A guide roller runs along an upright plate and steers a welding carriage. This part carries the roller's holder on the end of the guide arm and lets the user set its height.

Datum: the axis of the arm's M5 clamping screw, and the arm's end face.
- Arm end: a steel block 25 wide, 8 thick and 32 high, its upright edges rounded to 1.5, with its foot 26 below the screw.
- Height setting: 15 mm, by easing that one screw. The part must not turn on it.
- Roller holder: joined to the front and sides, 28.6 wide inside. At the lowest setting its lower edge is 34 below the screw and its roof 23 below.
- The base plate is 43 below the screw.
- Push from the roller: up to 150 N toward the arm.
- Spatter and dust. 2,400 a year.

One screw has to hold the part and still keep it upright, so I make it a channel that wraps the arm's end block. It is 1.5 mm DC01, laser-cut and bent twice. The inside is 25.4 mm wide, which leaves 0.2 mm on each side of the block. The legs are 9 mm deep over all and lap the block by 7.5 mm, so they stop it turning while the screw is loose.

The outside comes to 28.4 mm and slips into the roller holder with 0.2 mm to spare.

An upright slot, 5.5 wide and 20.5 long, gives the M5 screw its 15 mm of travel. The slot's ends are the stops, so no setting can drop the roller onto the plate.

The channel is 43 mm high. At its lowest it hangs 8 mm below the block and ends level with the holder, 9 mm above the plate. At that setting the roller pushes about 3 mm below the block's foot. The web leans on the block there, and the screw takes only some 20 N.

CAD program (CadQuery, mm):

```python
"""Guide channel. The arm's end face is y = 0; z = 0 is the channel's lower edge, 34 below the screw at the lowest setting.

HEAD_SCREW_Z and CHANNEL_Z are heights over the base plate at that setting.
"""

import cadquery as cq

PLAY = 0.2
HEAD_W = 25
HEAD_SCREW_Z = 43
GUIDE_T, GUIDE_R, CHANNEL_Z, CHANNEL_H, CHANNEL_LEG, ROLLER_LIFT = 1.5, 1, 9, 43, 9, 15
CHANNEL_W = HEAD_W + 2 * (PLAY + GUIDE_T)
CLEAR = {3: 3.4, 4: 4.5, 5: 5.5, 6: 6.6, 10: 10.5}

CHANNEL_SLOT_AT, CHANNEL_SLOT_L = HEAD_SCREW_Z - ROLLER_LIFT / 2 - CHANNEL_Z, ROLLER_LIFT + CLEAR[5]

inside = (
    cq.Workplane("XY", origin=(0, GUIDE_T - CHANNEL_LEG, 0))
    .box(CHANNEL_W - 2 * GUIDE_T, CHANNEL_LEG - GUIDE_T, CHANNEL_H, centered=(True, False, False))
    .edges("|Z and >Y")
    .fillet(GUIDE_R)
)
slot = (
    cq.Workplane("XZ")
    .center(0, CHANNEL_SLOT_AT)
    .slot2D(CHANNEL_SLOT_L, CLEAR[5], 90)
    .extrude(-GUIDE_T)
)
channel = (
    cq.Workplane("XY", origin=(0, GUIDE_T - CHANNEL_LEG, 0))
    .box(CHANNEL_W, CHANNEL_LEG, CHANNEL_H, centered=(True, False, False))
    .edges("|Z and >Y")
    .fillet(GUIDE_R + GUIDE_T)
    .cut(inside)
    .cut(slot)
)

result = channel
```
